- The keel under a toy dart launcher. The launcher clips onto it and tilts with it, from level to 30 degrees up.
- Datum: the launcher's underside (y = 0), with x rearward and z from the keel's middle plane.
- Pivot at (42, -5): two 5 mm journals enter from both sides and meet in the middle. Their shoulders stand at z = 6.05 and -6.05.
- A 3 mm lever pin crosses it at y = -3.5. It slides from x = -60.3 (level) to x = -18.1 (30 degrees) and must stop there.
- The lever itself moves beside the keel, beyond z = -2.6.
- The launcher offers two pockets, about 10.2 mm long, 7.6 mm deep and open at the top, at x = -50 (4.2 mm wide) and x = 28 (12 mm wide).
- A roof lies at y = -10 when level.
- The lever pushes with up to about 22 N, at 30 degrees.
- 100,000 a year, greased.

The part must slide, pivot and snap, and acetal does all three.

The front is a keel only 4 mm wide, because the lever passes beside it. A slot 3.2 mm high guides the lever's pin, and its closed ends are the stops for both tilt limits, so no other piece is needed for them.

At the pivot the keel widens to 11.8 mm, which fills the space between the shoulders and keeps the launcher from leaning. The heel is rounded about the pivot, so it clears the roof by about 0.6 mm at every angle. Three cross holes of 3.6 mm thin out this thick end.

Two prongs rise into each pocket. They are 1.2 mm thick and 7.6 mm long up to barbs of 0.5 mm. Passing the pocket bends each by about 0.46 mm, a strain of 1.5 x 1.2 x 0.46 / 7.6² = 1.4 %, which acetal stands.

Everything is drafted from the middle plane, where a two-plate mould parts.

CAD program (CadQuery, mm):

```python
"""Cradle. The keel on which the launcher tilts, and onto whose prongs it snaps; y up from the launcher's underside."""

import math
import cadquery as cq

LEAST_DRAFT = 0.6
GUN_PIVOT = (42, 177)
GUN_JOURNAL = 5
GUN_HUB_W = 5.9
LEVER_PIN = 3
GUN_Z = 182
CRADLE_W, CRADLE_SLOT = 2, (-61.8, -16.6, -3.5)  # the ends of the slot are the stops of the elevation
CRADLE_TENONS, TENON_L, TENON_H, TENON_T, TENON_BARB = [(-50, CRADLE_W), (28, GUN_HUB_W)], 10, 7.6, 1.2, 0.5  # place and half width of each pair of prongs


def box(x0, y0, x1, y1, r=0):
    return [(x0, y0, r), (x1, y0, r), (x1, y1, r), (x0, y1, r)]


def rim(corners, inset=0, z=0):
    """The closed outline through corners (x, y) or (x, y, radius), counterclockwise, moved in by inset."""
    points = [cq.Vector(c[0], c[1], z) for c in corners]
    turns = []
    for k, corner in enumerate(corners):
        a = (points[k] - points[k - 1]).normalized()
        b = (points[(k + 1) % len(points)] - points[k]).normalized()
        tip = points[k] + cq.Vector(-a.y - b.y, a.x + b.x, 0) * (inset / (1 + a.dot(b)))
        if len(corner) < 3 or not corner[2]:
            turns.append([tip])
            continue
        r = corner[2] - inset
        half = math.acos(a.dot(b)) / 2
        reach = r * math.tan(half)
        turns.append([tip - a * reach, tip + (b - a).normalized() * (r * (1 / math.cos(half) - 1)), tip + b * reach])
    edges = []
    for turn, following in zip(turns, turns[1:] + turns[:1]):
        if len(turn) == 3:
            edges.append(cq.Edge.makeThreePointArc(*turn))
        if (following[0] - turn[-1]).Length > 1e-6:
            edges.append(cq.Edge.makeLine(turn[-1], following[0]))
    return cq.Wire.assembleEdges(edges)


def drafted(corners, z0, z1, draft=LEAST_DRAFT):
    """The outline at z0, drawn to z1 with draft; its flat sides are true planes."""
    far = abs(z1 - z0) * math.tan(math.radians(draft))
    loft = cq.Solid.makeLoft([rim(corners, 0, z0), rim(corners, far, z1)], True)
    faces = [f if f.geomType() in ("PLANE", "CONE") else cq.Face.makeFromWires(f.outerWire()) for f in loft.Faces()]
    return cq.Workplane(obj=cq.Solid.makeSolid(cq.Shell.makeShell(faces)))


def bore(d, z, lead=0):
    """The tool for a drafted hole that opens at z, with a lead-in there, and narrows to d at the middle plane."""
    r = d / 2 + z * math.tan(math.radians(LEAST_DRAFT))
    mouth = [(r + lead, z), (r, z - lead)] if lead else [(r, z)]
    return cq.Workplane("XZ").polyline([(0, z), *mouth, (d / 2, 0), (0, 0)][:-1] + [(0, 0)]).close().revolve(360, (0, 0), (0, 1))


pivot, (x0, x1, y) = (GUN_PIVOT[0], GUN_PIVOT[1] - GUN_Z), CRADLE_SLOT
heel = [(30, -7), (38, -9.4), (46.4, -9.4, 4.3), (46.4, 0, 4.3)]
edge = TENON_L / 2
prong = [(edge, -0.5), (edge, TENON_H), (edge + TENON_BARB, TENON_H + 0.4), (edge - 0.3, TENON_H + 1.7), (edge - TENON_T, TENON_H + 1.7), (edge - TENON_T, -0.5)]

# one half, up from the middle plane
cradle = drafted([(x0 - 2.5, 0), (x0 - 2.5, -7, 2), (25, -7), (25, 0)], 0, CRADLE_W)
cradle = cradle.union(drafted([(21, 0), (21, -7), *heel], 0, GUN_HUB_W))
for x, w in CRADLE_TENONS:
    tenon = drafted(prong, 0, w)
    cradle = cradle.union(tenon.translate((x, 0, 0))).union(tenon.mirror("YZ").translate((x, 0, 0)))
cradle = cradle.cut(drafted(box(x0, y - LEVER_PIN / 2 - 0.1, x1, y + LEVER_PIN / 2 + 0.1, LEVER_PIN / 2), CRADLE_W, 0))
cradle = cradle.cut(bore(GUN_JOURNAL + 0.03, GUN_HUB_W, lead=0.3).translate((*pivot, 0)))
for place in [(24.6, -3.5), (30, -3.5), (35.4, -4)]:
    cradle = cradle.cut(bore(3.6, GUN_HUB_W).translate((*place, 0)))

result = cradle.mirror("XY", union=True)
```
